At the ends of a stone saw's table, slabs lie on replaceable bearers that the blade may cut into when it goes right through the stone. Each bearer lies across a steel frame 1,690 mm deep whose top is 35 mm below the slab, and the frame has M6 threads 65 mm to each side of the bearer's centreline, at 50, 845 and 1,660 mm from the front. Bearers repeat every 215 mm and water must drain between them; each carries up to 1 kN at any point, stays wet all day, and 240 a year are needed.

The blade will hit this part, so it must be soft, cheap to cut and easy to change. Pine does that, and it doesn't mark polished stone. I saw it from planed board, drill it and oil it against the wet.

The slat is 190 mm wide, which leaves a 25 mm gap for slurry, and it fills the full 35 mm height. With 1 kN midway between the rear supports, 815 mm apart, the moment is 204 N m. Over a modulus of 190 × 35² / 6 = 38,800 mm³ that gives 5 MPa, low for pine.

Steel screws are the real danger to the blade. Each sits in a 24 mm counterbore 18 mm deep. With its washer the M6 head is 7.6 mm high, so its top lies about 10 mm below the surface. A through-cut of a millimetre or two never comes near it, and 17 mm of wood remains under the washer.

The part in CadQuery (millimetres):

```python
"""Plain slat. x = 0 is its centreline and y = 0 its front end; heights count from the floor, so its underside, on the frame, is at z = 495."""

import cadquery as cq

SIDES = (1, -1)
CLEARANCE = {3: 3.4, 4: 4.5, 5: 5.5, 6: 6.6, 8: 9, 10: 11, 12: 13.5, 16: 17.5, 20: 22}
TABLE_DEPTH = 1690
TABLE_TOP = 530
FRAME_Z = (375, 495)
EDGE_W = 60
SLAT_W = 190
SLAT_SCREW_X = 65
TABLE_MID = TABLE_DEPTH / 2
SLAT_SCREW_Y = (50, TABLE_MID, TABLE_DEPTH - EDGE_W / 2)
SLAT_GRIP = 17

result = (
    cq.Workplane("XY", origin=(0, 0, FRAME_Z[1]))
    .box(SLAT_W, TABLE_DEPTH, TABLE_TOP - FRAME_Z[1], centered=(True, False, False))
    .faces(">Z")
    .workplane(origin=(0, 0, TABLE_TOP))
    .pushPoints([(s * SLAT_SCREW_X, y) for s in SIDES for y in SLAT_SCREW_Y])
    .cboreHole(CLEARANCE[6], 24, TABLE_TOP - FRAME_Z[1] - SLAT_GRIP)
)
```
